- Compound gear, first reduction after the motor in a micro servo.
- Datum: the thrust seat that it stands on, z up, mm. It turns on a fixed Ø1.0 pin.
- Driven by an 8-tooth, module 0.2 pinion, 5.6 away toward -x, teeth from z = -0.2 to 0.8.
- Drives a 39-tooth, module 0.25 wheel, 6.0 away toward +x, face from z = 0.9 to 1.8. Pressure angle 22.5° in both meshes.
- Input ratio 6:1.
- Another gear, bore 1.04, stands on top of it at z = 2.0 and turns at a different speed.
- Case wall at radius 5.05, closing in slightly upward.
- A Ø2.0 collar under the 39-tooth wheel, on that wheel's axis, reaches up to z = 0.9; its side is 5.0 from this gear's axis.
- About 3,700 rpm; at stall 1.0 N at the input teeth and 3.9 N at the output teeth.
- Air from dry to humid; light grease. 500,000 a year.

The 48 input teeth are module 0.2 on a 0.7 mm face, so filling the mould speaks for PA6. It swells in humid air, which would tighten the mesh, so the wheel's teeth lie 0.04 mm further in than the centre distance asks. That leaves a tip radius of 4.89 mm, about 0.15 mm inside the wall and 0.11 mm from the collar under the 39-tooth wheel.

The centres and the 39-tooth wheel fix nine teeth for the upper pinion. At stall its roots see about 34 MPa, or an estimated 45 with the notch. PA6 yields at about 45 MPa in room air, so a stall leaves no margin there. In humid air it yields lower, so the part as drawn fails: even a short stall can bend the teeth for good. Steady work is a third of that load. The material must change to an easy-flowing acetal, which yields at about 65 MPa and hardly softens in humid air: 65 / 45 = 1.4. The teeth can stay as drawn, since acetal hardly swells and the mesh must run with dry nylon too, but a moulding trial must show that the input teeth fill. The upper pinion is 1.2 mm tall, so it overlaps its wheel. A 1.8 mm hub stands 0.1 mm above it, so the next gear rubs on a narrow ring and never on tooth ends.

The bore has 0.04 mm of play. Both rings of teeth and the bore are moulded in one half, to run true. The gate sits in a 0.3 mm well in the underside, so its stub cannot rub.

The model, in CadQuery:

```python
"""First gear. Turns on the pin; the third gear stands on its hub."""

from math import atan, cos, hypot, pi, radians, sin, sqrt, tan
import cadquery as cq

DECK_Z = 15.6
RUN_PLAY = 0.04
STEP = 0.1
MESH_1, MESH_2 = (0.2, 8, 48, 1.3, 0.65), (0.25, 9, 39, 1.33, 0.6)
PRESSURE_ANGLE, SHIFT, BACKLASH, TIP_CLEAR = 22.5, 0.4, 0.1, 0.15  # the last three in modules
WHEEL_GAP_TAPER = 0.55  # a wheel's gaps narrow to this share below the involute, so that its teeth spread at the root
SWELL_SHIFT = 0.2  # in modules: the first wheel's teeth lie so much further in, since its nylon swells in room air
FACE_1 = 0.7
FACE_2 = 0.9
WHEEL_GAP = 0.2
THRUST_D, THRUST_H, BORE_LEAD = 1.8, 0.2, 0.15
GATE_R, GATE_WELL_D, GATE_WELL_DEEP, GATE_WELL_DRAFT = 2.2, 1.8, 0.3, 30  # a well under the wheel takes the gate's vestige
GEAR_1_Z = DECK_Z + THRUST_H
GEAR_2_Z = GEAR_1_Z + FACE_1 + WHEEL_GAP
GEAR_3_Z = GEAR_2_Z + FACE_2 + WHEEL_GAP
PIN_D = 1.0


def polar(r, angle):
    return (r * cos(angle), r * sin(angle))


def gear_outline(module, teeth, tip, mate_teeth, mate_tip, shift, first_tooth, gap_taper=1.0):
    """Involute flanks as far down as the mate's tips reach, then a full round root; one tooth points to first_tooth (degrees)."""
    alpha, pitch_r, mate_r, step = radians(PRESSURE_ANGLE), module * teeth / 2, module * mate_teeth / 2, 2 * pi / teeth
    base_r, tip_r, root_r = pitch_r * cos(alpha), pitch_r + tip * module, pitch_r - (mate_tip + TIP_CLEAR) * module
    at_base = (pi / 2 + 2 * shift * tan(alpha) - BACKLASH / 2) / teeth + tan(alpha) - alpha
    reach = sqrt((mate_r + mate_tip * module) ** 2 - (mate_r * cos(alpha)) ** 2)
    first, last = max(0, (pitch_r + mate_r) * sin(alpha) - reach) / base_r, sqrt(tip_r**2 - base_r**2) / base_r
    rolls = [first + (last - first) * sqrt(k / 5) for k in range(6)]
    flank = [(base_r * hypot(1, roll), at_base - roll + atan(roll)) for roll in rolls]
    form_r, gap = flank[0][0], step / 2 - flank[0][1]
    pull_r = (4 * root_r - form_r * cos(gap)) / (3 * cos(gap_taper * gap))
    root = [(form_r, -gap), (pull_r, -gap_taper * gap), (pull_r, gap_taper * gap), (form_r, gap)]
    outline = cq.Workplane("XY")
    for k in range(teeth):
        mid = radians(first_tooth) + k * step
        rise = [polar(r, mid - half) for r, half in flank]
        fall = [polar(r, mid + half) for r, half in reversed(flank)]
        outline = (
            outline.spline(rise)
            .threePointArc(polar(tip_r, mid), fall[0])
            .spline(fall)
            .bezier([polar(r, mid + step / 2 + aside) for r, aside in root])
        )
    return outline.close()


def pinion_outline(mesh, toward):
    """A tooth points toward the wheel that it drives."""
    module, pinion, wheel, pinion_tip, wheel_tip = mesh
    return gear_outline(module, pinion, pinion_tip, wheel, wheel_tip, SHIFT, toward)


def wheel_outline(mesh, toward, inward=0.0):
    """A gap points toward the pinion that drives it; inward moves tips, flanks and roots toward the axis."""
    module, pinion, wheel, pinion_tip, wheel_tip = mesh
    return gear_outline(module, wheel, wheel_tip - inward, pinion, pinion_tip + inward, -SHIFT - inward, toward + 180 / wheel, WHEEL_GAP_TAPER)


height, bore_r = GEAR_3_Z - GEAR_1_Z, (PIN_D + RUN_PLAY) / 2
wheel = wheel_outline(MESH_1, 180, SWELL_SHIFT).extrude(FACE_1)
pinion = pinion_outline(MESH_2, 0).extrude(FACE_2 + WHEEL_GAP + STEP).translate((0, 0, FACE_1))
hub = cq.Workplane("XY").circle(THRUST_D / 2).extrude(height)
gate_well = cq.Workplane("XY").center(GATE_R, 0).circle(GATE_WELL_D / 2).extrude(GATE_WELL_DEEP, taper=GATE_WELL_DRAFT)

result = (
    wheel.union(pinion)
    .union(hub)
    .cut(gate_well)
    .faces("<Z")
    .workplane(origin=(0, 0, 0))
    .cskHole(2 * bore_r, 2 * (bore_r + BORE_LEAD), 60)
)
```
